The tail of a drone's floor overhangs its rear bulkhead and carries the engine's two rear mounts. It needs a stiffener on each side; design one that serves both, 200 a year.

Measure x rearward from the aircraft's centre, y sideways, and height from the floor's top.
- The bulkhead's rear face is at x = 155.7.
- The floor is 2.28 mm 5052 sheet, about 275 mm wide at the bulkhead, with an opening 140 mm wide in its middle. A slot of 20.2 × 2.48 mm waits at x = 230, y = 80.
- The mount sits at x = 290, y = 100, and pulls down with 500 N in a hard landing.
- An electronics case begins at x = 301.
- A circuit board reaches y = 60.

The frame is TIG welded. Indoors of the hull, it stays dry, at −20 to 50 °C.

The floor can't carry this alone. Two mounts at 134 mm from the bulkhead give 134 N m, and even 275 mm of unbroken 2.28 mm sheet has only 238 mm³: 560 MPa.

An upright plate welded along the floor and to the bulkhead solves it. It is 2.28 mm 5052-H32, like the floor, so it welds readily, and it is laser cut flat.

At the bulkhead it is 45 mm high. There 500 N × 134 mm over 770 mm³ gives 87 MPa, ignoring the floor's help. That stays just under the 90 MPa or so at which annealed 5052 yields beside a weld.

The moment falls toward the mount, so the top slopes down to 10 mm. A little past halfway, the top edge alone would see about 112 MPa, but the floor acts as a flange and roughly halves that. The plate ends at x = 298, past the mount and 3 mm short of the case. One tab, 20 mm wide and 2 mm deep, places it in the floor's slot.

CAD program (FreeCAD, mm):

```python
"""Floor stiffener. Drawn flat, with x rearward from the aircraft's centre and y up; the floor's top lies at y = 455.98."""

import FreeCAD as App
import Part
from FreeCAD import Vector

BELLY = 452
SKIN = 1.5
PLATE = 2.28
THICK_PLATE = 3.42
TAB = (20, 2)
FLOOR_BOND = 0.2
FLOOR_LOW = BELLY + SKIN + FLOOR_BOND
FLOOR_TOP = FLOOR_LOW + PLATE
BULKHEAD_X = 154
STIFFENER_END = 298
STIFFENER_HEIGHTS = (45, 10)
STIFFENER_TAB = 230

root, (high, low) = BULKHEAD_X + THICK_PLATE / 2, STIFFENER_HEIGHTS
points = [
    (root, FLOOR_TOP),
    (STIFFENER_TAB - TAB[0] / 2, FLOOR_TOP),
    (STIFFENER_TAB - TAB[0] / 2, FLOOR_TOP - TAB[1]),
    (STIFFENER_TAB + TAB[0] / 2, FLOOR_TOP - TAB[1]),
    (STIFFENER_TAB + TAB[0] / 2, FLOOR_TOP),
    (STIFFENER_END, FLOOR_TOP),
    (STIFFENER_END, FLOOR_TOP + low),
    (root, FLOOR_TOP + high),
]
outline = Part.makePolygon([Vector(x, y, -PLATE / 2) for x, y in points + points[:1]])
stiffener = Part.Face(outline).extrude(Vector(0, 0, PLATE))

result = stiffener
Part.show(result)
```
